Drives the pusher of a syringe pump. Distances run along its axis from the thrust block's face, positive toward the syringe.

- Thrust bearings: an angular contact pair, bore 8 mm, from -13.8 to +0.2 mm. Behind it come a 3 mm spacer ring and an M8 lock nut 9.2 mm high.
- Motor coupling: bore 6 mm, from -28 to -41 mm, with a set screw at -33 mm.
- Far bearing: 608, bore 8 mm, inner ring from 242 to 249 mm; its outer ring floats.
- Pusher's bronze nut: Tr12 x 2, working between 7 and 136 mm.
- Load: 0.6 MPa x 616 mm² of piston = 370 N, pushing the screw back into the thrust bearings. Sucking back pulls the other way. The drive can reach 800 N.
- Speed: up to 5 mm/s at the nut. No end play, and no creep when the motor is off.
- 60 pumps a year, one screw in each.

Metering needs a screw without end play that stays put when the motor is off. A Tr12 x 2 thread does the second: its slope is 2 / (π x 11) = 0.06, well under the friction of steel on bronze, about 0.15. I take stock steel screw and turn its ends.

The thread runs from 0.2 to 242 mm. Its 12 mm shoulder bears on the thrust pair's inner ring and takes the thrust directly; over the 9.5 mm core even the drive's 800 N is 800 / 71 = 11 MPa. Suck-back pulls on the lock nut instead. The M8 thread starts at -15 mm, under the spacer ring, so the nut can pull the pair tight before its thread runs out.

The motor end is 6 mm, with a flat 11 mm long for the set screw, so the screw can't slip or raise a burr on the round. It ends 2 mm short of the coupling's middle.

The far journal is 8 mm long and 0.005 mm over size, so the inner ring stays on it while the outer one floats. Overall length is 289 mm.

CAD program (OpenSCAD, mm):

```openscad
// Lead screw.

$fn = 96;

PUMP_L = 450;
THRUST_X = -28;
THRUST_NIP = 0.2;
FLOAT_X = PUMP_L / 2 - 11;
JOURNAL_PRESS = 0.005;
eps = 0.01;

end = FLOAT_X - THRUST_X;
journal = 8 + JOURNAL_PRESS;

// Revolves corners (diameter, z) about the z axis.
module turned(profile) {
    rotate_extrude()
        polygon([for (corner = profile) [corner[0] / 2, corner[1]]]);
}

difference() {
    turned([
        [0, -39], [6, -39], [6, -27], [8, -27],
        [8, THRUST_NIP], [12, THRUST_NIP], [12, end],
        [journal, end], [journal, end + 8], [0, end + 8]
    ]);
    translate([-3, 2.5, -39 - eps])
        cube([6, 1.5, 11 + eps]);
}
```
